- Lines a cable opening in a server's inner walls, and keeps air from leaking through around the cables.
- Sheet: 1.2 thick, opening 37 x 61 with 2 mm corners. The edges are punched and may be sharp.
- Must pass a plug of 52 x 12 by hand, then close round its cable. Cables get added and removed over the years.
- Air pressure across it: up to 50 Pa, warm and dry.
- Pushed in by hand from one side, without glue or tools.
- Needed: 12,000 a year, four per case.

Closing round any cable while letting a 52 mm plug through calls for soft flaps. I choose EPDM, which stays flexible in warm air, and compression moulding, which suits thick rubber at 12,000 a year.

A groove 1.2 wide grips the sheet and covers its sharp edge. The rim on the far side overlaps the opening by only 2 mm, so it can be squeezed through by hand, and it strips out of the mould the same way. The near rim is a 50 x 68 face, 1.6 thick, which stops the grommet from being pushed right through. It is centred on the neck, so it overlaps the opening by (68 - 61) / 2 = 3.5 mm at both ends. Only 2.2 mm off centre, it would overlap by 1.3 mm at one end, less than the far rim's 2, and that end could be pushed through and bare the sharp edge.

Inside is a membrane of 34 x 58, 2.2 thick. One slit runs 56 along it, one crosses it, and four run out diagonally, which makes eight flaps. The long slit passes the plug. All slits are 1 mm wide, about 170 mm² together, so less than a tenth of the membrane is open when no cable is in.

The part in FreeCAD (millimetres):

```python
"""Grommet. About the middle of the sheet that it grips; the slit membrane lies below its face."""

import FreeCAD as App
import Part
from FreeCAD import Vector

T = 1.2
GROMMET = (50, 68)
MEMBRANE = (34, 58)
NECK = (37, 61)


def upright_edges(shape):
    return [e for e in shape.Edges if abs(e.tangentAt(e.FirstParameter).z) > 0.99]


def rounded_block(l, w, h, r, z):
    block = Part.makeBox(l, w, h, Vector(-l / 2, -w / 2, z))
    return block.makeFillet(r, upright_edges(block))


def pierce(body, slit, depth=2.5):
    return body.cut(slit.translated(Vector(0, 0, -depth)).extrude(Vector(0, 0, 2 * depth)))


(l, w), rim = MEMBRANE, 1.6

face = Part.makeBox(*GROMMET, rim, Vector(-GROMMET[0] / 2, -GROMMET[1] / 2, T / 2))
face = face.makeFillet(8, [e for e in upright_edges(face) if e.CenterOfMass.y > 0])
face = face.makeFillet(1, [e for e in upright_edges(face) if e.CenterOfMass.y < 0])
neck = rounded_block(*NECK, T, 2, -T / 2)
flange = rounded_block(NECK[0] + 4, NECK[1] + 4, rim, 4, -T / 2 - rim)
body = face.fuse(neck).fuse(flange)

for z in (T / 2 + 0.8, -T / 2 - 0.2 - 3):
    body = body.cut(rounded_block(l, w, 3, 0.6, z))

body = pierce(body, Part.makePlane(1, w - 2, Vector(-0.5, -(w - 2) / 2, 0)))
body = pierce(body, Part.makePlane(l - 2, 1, Vector(-(l - 2) / 2, -0.5, 0)))
for a in (45, 135, 225, 315):
    slit = Part.makePlane(21, 1, Vector(0, -0.5, 0))
    slit.rotate(Vector(0, 0, 0), Vector(0, 0, 1), a)
    slit.translate(Vector(0, 13 if a < 180 else -13, 0))
    body = pierce(body, slit)

result = body.removeSplitter()
Part.show(result)
```
